Each wing of a survey drone needs a rib 105 mm outboard of its root. Measure aft and up from the leading edge at that station.

The wing section is 298 mm long, 39 thick and cambered by 13.5, with a 0.7 mm plastic skin. The trailing edge lies 7 mm below the leading edge. Through the rib pass:
- a 16 mm spar at 75 aft, 17.4 up;
- sleeves of 21.2 mm at 100 aft, 10.4 up, and 13.2 mm at 198 aft, 4.9 up, which must line up with their other seats within 0.1 mm;
- a wiring loom, within 12 mm, at 154 aft, 6.4 up.

Three 3 mm stringers run under the upper skin at 34, 51 and 62% of the chord, and a 5 mm tube runs just behind the leading edge. The larger sleeve may load the rib with 340 N vertically. 200 a year; damp air.

All the interfaces lie in one plane, so a flat plate does the job. I laser-cut it from 3 mm plywood, which needs varnish in damp air. The same plate, set in mirrored position, serves both wings, giving one drawing for all 200.

The sleeve's 340 N bears on 21.25 x 3 mm, or 5.3 MPa. Laser cutting alone is not trusted for the alignment: both sleeve seats are reamed in the jig used for their other seats. About 7 mm of wood remains between the spar and the large sleeve.

Stringer notches are 3.2 mm wide and open at the top, so the stringers drop in after the rib is placed. The front ends in a half-round seat for the leading-edge tube. The rear stops 20 mm before the trailing edge, where the space between the skins is only about 5.5 mm deep.

A 14 mm hole passes the loom. Ahead of the spar, a window 43 mm long removes weight where no tube needs support.

The model, in CadQuery:

```python
"""Inner rib. The plate's x runs aft from the drone's nose and its y up from the ground; the leading edge is at (360.9, 257.6)."""

import math
import cadquery as cq

SIDES = (1, -1)
SKIN = 0.7  # wings
FIT = 0.15
PLY = 3
WING_ROOT, WING_END = (107, 356, 664, 258, 251, 40, 14), (1165, 405, 612, 254, 249, 27.5, 9.5)
RIB_X = 210
STRINGERS, STRINGER_D, NOSE_TUBE_D = (0.34, 0.51, 0.62), 3, 5
LOOM_Y, LOOM_Z, LOOM_WAY = 515, 264, 14
SPAR_D, SPAR_ROOT, SPAR_TIP = 16, (108, 436, 276.5), (1018, 436, 263.5)
MAIN_JOINER, REAR_JOINER, SLEEVE_OVER = (461, 268, 20), (559, 262.5, 12), 1.2
SLEEVE_SEATS = [(y, z, d + SLEEVE_OVER + 0.05) for y, z, d in (MAIN_JOINER, REAR_JOINER)]


def steps(a, b, count):
    return [a + (b - a) * k / (count - 1) for k in range(count)]


def foil_side(row, u, side, inset=0):
    """(y, z) on a NACA four-digit section with a 1 mm trailing edge, and the half thickness left there."""
    _, y0, y1, z0, z1, thick, camber = row
    chord = y1 - y0
    half = lambda v: 5 * thick * (0.2969 * v ** 0.5 - 0.126 * v - 0.3516 * v ** 2 + 0.2843 * v ** 3 - 0.1036 * v ** 4) + v / 2
    mean = lambda v: z0 + (z1 - z0) * v + camber * (1 - ((v - 0.4) / (0.4 if v < 0.4 else 0.6)) ** 2)
    slope = lambda f, v: math.atan2(f(v + 1e-6) - f(v), 1e-6 * chord)
    v, h = u + inset * math.sin(slope(half, u)) / chord, half(u) - inset * math.cos(slope(half, u))
    return y0 + v * chord - side * h * math.sin(slope(mean, v)), mean(v) + side * h * math.cos(slope(mean, v)), h


def foil(row, inset, land=1):
    """The upper and lower points of an inset section, which ends where less than its land is left."""
    spread = lambda t: (1 - math.cos(t)) / 2
    room = [t for t in steps(0, math.pi, 800) if foil_side(row, spread(t), 1, inset)[2] > land / 2]
    return [[foil_side(row, spread(t), side, inset)[:2] for t in steps(room[0], room[-1], 14)] for side in SIDES]


def surface_z(row, y, side):
    u = 0.5
    for _ in range(12):
        at, z, _ = foil_side(row, u, side)
        u += (y - at) / (row[2] - row[1])
    return z


def wing_row(x):
    t = (x - WING_ROOT[0]) / (WING_END[0] - WING_ROOT[0])
    return tuple(a + (b - a) * t for a, b in zip(WING_ROOT, WING_END))


def rib_window(x, y0, y1, margin=5):
    row = wing_row(x)
    low = max(surface_z(row, y, -1) for y in (y0, y1)) + margin
    high = min(surface_z(row, y, 1) for y in (y0, y1)) - margin
    return (
        cq.Workplane("XY")
        .moveTo((y0 + y1) / 2, (low + high) / 2)
        .rect(y1 - y0, high - low)
        .extrude(PLY)
        .edges("|Z")
        .fillet(min(5, (high - low) / 2 - 0.5))
    )


def spar_z(x):
    return SPAR_ROOT[2] + (SPAR_TIP[2] - SPAR_ROOT[2]) * (x - SPAR_ROOT[0]) / (SPAR_TIP[0] - SPAR_ROOT[0])


def stringer_at(x, u):
    return foil_side(wing_row(x), u, 1, SKIN + 0.1 + STRINGER_D / 2)[:2]


def nose_tube_at(x):
    _, y, _, z, *_ = wing_row(x)
    reach = SKIN + 0.1 + NOSE_TUBE_D / 2
    return y + reach * math.cos(math.radians(12)), z + reach * math.sin(math.radians(12))


thick = PLY
x, middle = RIB_X + thick, RIB_X + thick / 2
row, nose_tube = wing_row(x), nose_tube_at(middle)
end = row[2] - 20

# The section inside the skins, from the nose tube as far aft as end
upper, lower = foil(row, SKIN + FIT)
knots = list(range(len(upper)))
plate = (
    cq.Workplane("XY")
    .spline(upper, parameters=knots)
    .lineTo(*lower[-1])
    .spline(lower[::-1], parameters=knots)
    .close()
    .extrude(thick)
)
plate = plate.intersect(
    cq.Workplane("XY").moveTo(nose_tube[0], 0).rect(end - nose_tube[0], 400, centered=False).extrude(thick)
)

# Stringer slots, open at the top
slots = [(y, z + 3) for y, z in (stringer_at(middle, u) for u in STRINGERS)]
plate = plate.cut(
    cq.Workplane("XY").pushPoints(slots).slot2D(6 + STRINGER_D + 0.2, STRINGER_D + 0.2, 90).extrude(thick)
)

# Nose tube, spar, joiner sleeves and loom
for y, z, d in [
    (*nose_tube, NOSE_TUBE_D + 0.3),
    (SPAR_ROOT[1], spar_z(middle), SPAR_D + 0.2),
    *SLEEVE_SEATS,
    (LOOM_Y, LOOM_Z, LOOM_WAY),
]:
    plate = plate.cut(cq.Workplane("XY").moveTo(y, z).circle(d / 2).extrude(thick))

plate = plate.cut(rib_window(x, row[1] + 16, 420))

result = plate
```
